A contactor grips the upper lip of a hat rail by this sliding piece and is freed by hand, by pushing the whole unit down 1.2 mm. Take z out from the unit's back and y up from a line 0.1 below the edge of the seated rail's upper lip, which is 1 thick and has its front at z = 4. The latch runs in a groove 6.4 wide with its floor at z = 5.5, from y = -7.9 to 10.5; a slot of the same width passes through the floor from y = -3.7 to 2.1 and ends at z = 12.5, where the latch must hold itself in. A spring 3.4 in diameter pushes it down along z = 2.8, from y = 10.5 to 1.5, with 14 N on the rail and 24 N at release.

It slides under load and has to snap in once, so acetal fits: it is slippery and springy, and moulding gives the whole shape.

The head, 6 mm wide, has a blind bore for the spring. Its lower face is a wedge that drops 0.6 mm over 1.5 mm of depth. The lip's edge therefore lifts the latch about 0.5 mm off its stop, and the spring always presses lip and unit together. A nose reaches behind the lip, with a ramp for hooking on.

The tail is 3.7 mm long in a 5.8 mm slot, which sets the travel at 2.1 mm, enough for the 0.5 mm lift and the 1.2 mm push. Two legs pass through the slot and catch on its far edge by 0.8 mm barbs. Snapping in bends each by 0.6 mm: 1.5 x 1.3 x 0.6 / 7.2² = 2.3% strain, once. A thin toe runs on between rail and groove floor and keeps the latch from cocking.

The part in build123d (millimetres):

```python
"""Rail latch. A wedge bears on the edge of the rail's lip; two barbed legs keep the tail in the base, and a toe keeps it from cocking."""

from build123d import *

HEIGHT = 58
FLANGE_Z = 7
WALL = 1.5
RIB = 1.2
PLAY, SLACK, DRAFT = 0.2, 0.1, 0.6
RAIL_Z = 4
HOOK_Z = 2.5
PLATE_Z = FLANGE_Z - WALL
LATCH_X = 3
LATCH_Y = 17.3
LATCH_AXIS = 2.8
LATCH_WEDGE, LATCH_NOSE, LATCH_TOE = 0.6, 1.6, 4
LATCH_TAIL, LATCH_SEAT, COLLAR_Z = 13.6, 18.8, 12.5
BARB_L = 1.8
LATCH_SPRING = {"wire": 0.6, "outer": 3.4, "active_coils": 7, "free_length": 10.2,
                "fitted_length": HEIGHT / 2 - RIB - LATCH_SEAT}


def drafted(profile, depth, angle=DRAFT, mode=Mode.ADD):
    """Extrudes a sketch and drafts its sides inward, or outward if the angle is negative."""
    for face in profile.sketch.faces():
        prism = Solid.extrude(face, face.normal_at() * depth)
        root = Plane(face.center(), z_dir=face.normal_at() * depth)
        add(prism.draft(prism.faces().filter_by(root, reverse=True), root, angle) if angle else prism, mode=mode)


top, head_l, leg, catch, sole = PLATE_Z - SLACK, 5, 1.3, COLLAR_Z + SLACK, RAIL_Z + SLACK
back = 2 * LATCH_AXIS - top
with BuildSketch(Plane.XZ) as head, Locations((0, LATCH_AXIS)):
    Rectangle(2 * LATCH_X, top - back)
with BuildSketch(Plane.XZ.offset(-head_l)) as spring_bore, Locations((0, LATCH_AXIS)):
    Circle((LATCH_SPRING["outer"] + PLAY) / 2 + 0.04)
with BuildSketch(Plane.XZ) as tail:
    half = [(LATCH_X, sole), (LATCH_X, catch), (LATCH_X + 0.8, catch), (LATCH_X + 0.8, catch + 0.4),
            (LATCH_X, catch + BARB_L), (LATCH_X - leg, catch + BARB_L), (LATCH_X - leg, top)]
    Polygon(*half, *[(-x, z) for x, z in reversed(half)], align=None)
with BuildSketch(Plane.XZ) as toe, Locations((0, (sole + top) / 2)):
    Rectangle(2 * LATCH_X, top - sole)
with BuildPart() as latch:
    drafted(head, -head_l)
    drafted(spring_bore, LATCH_Y + head_l - LATCH_SEAT, mode=Mode.SUBTRACT)
    drafted(tail, LATCH_Y - LATCH_TAIL)
    drafted(toe, LATCH_Y - LATCH_TAIL + LATCH_TOE)

    # Wedge, and the nose behind the lip with its lead-in
    with BuildSketch(Plane.YZ):
        Polygon((0, back), (0, RAIL_Z), (-LATCH_WEDGE, HOOK_Z), (-LATCH_NOSE, HOOK_Z - PLAY), (-LATCH_NOSE, HOOK_Z - 0.9), align=None)
    extrude(amount=LATCH_X, both=True)

result = latch.part
```
